This link carries a toy robot's leg and has to hold it level. At its inner end it turns about an upright plastic pin; at its outer end the leg hinges on a horizontal axis.

Datum is the middle of the pin. The pin is 10.5 mm long, 5.3 mm across at the tip and 5.5 at the root, and ends in a screw with a 6.5 mm washer head. On three legs it points down, on the other three up, and one link must serve both. Within 4.4 mm of the pin's axis the whole length is free. Further in, toward the toy, is the pin's carrier, so stay out.

The hinge lies 28.5 mm outward and 1.3 mm up. The leg's two halves close on it from the sides, with 3.1 mm holes, 4 mm deep, in bosses 7.4 mm apart.

Walking puts up to 1.6 N upward on the hinge; a held foot puts 23 N along the link. 1.2 million a year, six a toy.

What keeps the leg level is the length of the eye. The foot's 1.6 N at 28.5 mm makes 46 N mm, which an eye of 10.2 mm takes with under 5 N at each end. That length also leaves 0.3 mm of end play under the screw.

The eye is 8.2 mm across at its thickest, inside the free circle. Its bore is a straight 5.6 mm, so the pin enters from either side with play. Since the hinge lies higher than the pin's middle, the eye steps down below the bar.

Acetal is chosen for running dry or greased on plastic. The bar is 7 by 6 mm, hollowed from below to 1.6 mm walls and roof, which stays stiff in bending. The hollow runs on past the hinge, to 29.5 mm from the pin's axis, which leaves an end wall of 2 mm at the hinge's height. If it stopped 2.4 mm short of the hinge, the outer 5.4 mm would be solid, a lump over three times as thick as the walls, which invites sinks and voids and slows the moulding. The pegs thus stand on the side walls, where half of the 23 N, 2.6 mm from the wall's middle, makes 30 N mm and at most 12 MPa, little for acetal. Pegs of 2.9 mm, 3.4 long, are moulded on for the leg's halves. With the parting line through the pegs, the mould needs no slide.

The model, in FreeCAD:

```python
"""Lower link."""

import math
import FreeCAD as App
import Part
from FreeCAD import Vector

WALL = 1.6
DRAFT = 0.7
LINK_W = 7
LINK_H = 6
LINK_PEG_D = 2.9
LINK_PEG_L = 3.4
LOWER_L = 28.5
LOWER_Z = 32.3
EYE_Z, LINK_EYE_D, LINK_EYE_L, LINK_BORE_D = 31, 8.2, 10.2, 5.6  # the lower links' upright eyes
Y = Vector(0, 1, 0)


def tan(degrees):
    return math.tan(math.radians(degrees))


def oblong(x0, x1, z0, z1, y):
    """A level rectangular wire at the height y."""
    return Part.makePolygon([Vector(x0, y, z0), Vector(x1, y, z0), Vector(x1, y, z1), Vector(x0, y, z1), Vector(x0, y, z0)])


def peg(root, way, d, length, draft=DRAFT):
    """A boss, peg or core pin: d across at its tip, and wider by the draft toward its root."""
    if not draft:
        return Part.makeCylinder(d / 2, length, root, way)
    return Part.makeCone(d / 2 + length * tan(draft), d / 2, length, root, way)


def link_bar(length):
    """A bar with a round far end and, on it, the pegs that turn in the leg's halves."""
    r, z = LINK_H / 2, -LINK_W / 2
    a, b = Vector(0, -r, z), Vector(length, -r, z)
    c, d = Vector(length, r, z), Vector(0, r, z)
    outline = Part.Wire([
        Part.LineSegment(a, b).toShape(),
        Part.Arc(b, Vector(length + r, 0, z), c).toShape(),
        Part.LineSegment(c, d).toShape(),
        Part.LineSegment(d, a).toShape(),
    ])
    bar = Part.Face(outline).extrude(Vector(0, 0, LINK_W))
    axle_l = LINK_W + 2 * LINK_PEG_L
    axle = Part.makeCylinder(LINK_PEG_D / 2, axle_l, Vector(length, 0, -axle_l / 2))
    axle = axle.makeChamfer(0.3, [e for e in axle.Edges if isinstance(e.Curve, Part.Circle)])
    return bar.fuse(axle).removeSplitter()


def make_lower_link():
    """A long upright eye, which steps down under the bar, keeps it level on the carrier's pin.
    x points outward and y up; the origin is on the pin's axis, level with the hinge, 1.3 mm above the pin's middle."""
    top, foot = (EYE_Z - LOWER_Z + s * LINK_EYE_L / 2 for s in (1, -1))
    eye = [peg(Vector(0, 0, 0), Vector(0, s, 0), LINK_EYE_D - 2 * length * tan(DRAFT), length)
           for s, length in ((1, top), (-1, -foot))]
    link = link_bar(LOWER_L).multiFuse(eye).removeSplitter()
    link = link.cut(peg(Vector(0, foot, 0), Y, LINK_BORE_D, LINK_EYE_L, 0))

    x0, x1, half_w = LINK_EYE_D / 2 + 0.5, LOWER_L + 1, LINK_W / 2 - WALL
    y0, y1 = -LINK_H / 2 - 0.5, LINK_H / 2 - WALL
    inset = (y1 - y0) * tan(DRAFT)
    pocket = Part.makeLoft([
        oblong(x0, x1, -half_w, half_w, y0),
        oblong(x0 + inset, x1 - inset, -half_w + inset, half_w - inset, y1),
    ], True, True)  # on between the pegs, to an end wall of 2
    return link.cut(pocket).removeSplitter()


result = make_lower_link()
Part.show(result)
```
